Background: a coil spring stands upright on the back of an aluminium swing arm that carries a robot's drive wheel. Something must hold the spring's lower end in place.

- Arm: flat back 40 mm wide, with a hole of 10.2 mm on the spring's axis.
- Spring: 36 mm outside, 27 mm inside, wire 4.5 mm, closed ends.
- Force: 550 N at rest, 670 N at most.
- Motion: the arm tilts 6 degrees one way and 4.6 the other each time the floor rises or falls, and the spring's end works slightly on its seat.
- The spring is put on while slack and must not fall over before it is loaded.
- Dust and some wiping water reach the place; nobody will grease it.
- 120 pieces a year are needed.

A steel coil that works directly on aluminium would wear a groove into the arm. A plastic seat between them takes the rubbing dry, and acetal does so with hardly any swelling in water. The pressure is low: 670 N on the ring between 27 and 36 mm is 1.5 MPa.

Every feature is round, so the seat is turned from bar in two chuckings. A flange 36 mm across and 4 mm thick carries the whole coil and stays within the arm's 40 mm back. Below it, a peg 10 mm in diameter and 8 mm long drops into the arm's hole with 0.2 mm of play. No screw is needed, because the spring always presses down.

Above the flange, a spigot of 26.5 mm fills the coil with 0.5 mm to spare. It is 12 mm high, more than two wires, so it keeps the slack spring upright. Its last 2 mm taper to 22.5 mm to lead the spring on.

The part in CadQuery (millimetres):

```python
"""Spring seat."""

import cadquery as cq

SEAT_D, SEAT_SPIGOT, SEAT_T, SEAT_PEG = 36, (26.5, 12), 4, 10


def turned(points):
    """Revolves a half section of (diameter, z) points about z."""
    return (
        cq.Workplane("XZ")
        .polyline([(d / 2, z) for d, z in points])
        .close()
        .revolve(360, (0, 0), (0, 1))
    )


BREAK = 0.5
SEAT_PEG_L = 8


def make_spring_seat():
    d, high = SEAT_SPIGOT
    return turned([
        (0, -SEAT_T - SEAT_PEG_L),
        (SEAT_PEG - 1, -SEAT_T - SEAT_PEG_L),
        (SEAT_PEG, BREAK - SEAT_T - SEAT_PEG_L),
        (SEAT_PEG, -SEAT_T),
        (SEAT_D, -SEAT_T),
        (SEAT_D, 0),
        (d, 0),
        (d, high - 2),
        (d - 4, high),
        (0, high),
    ])


result = make_spring_seat()
```
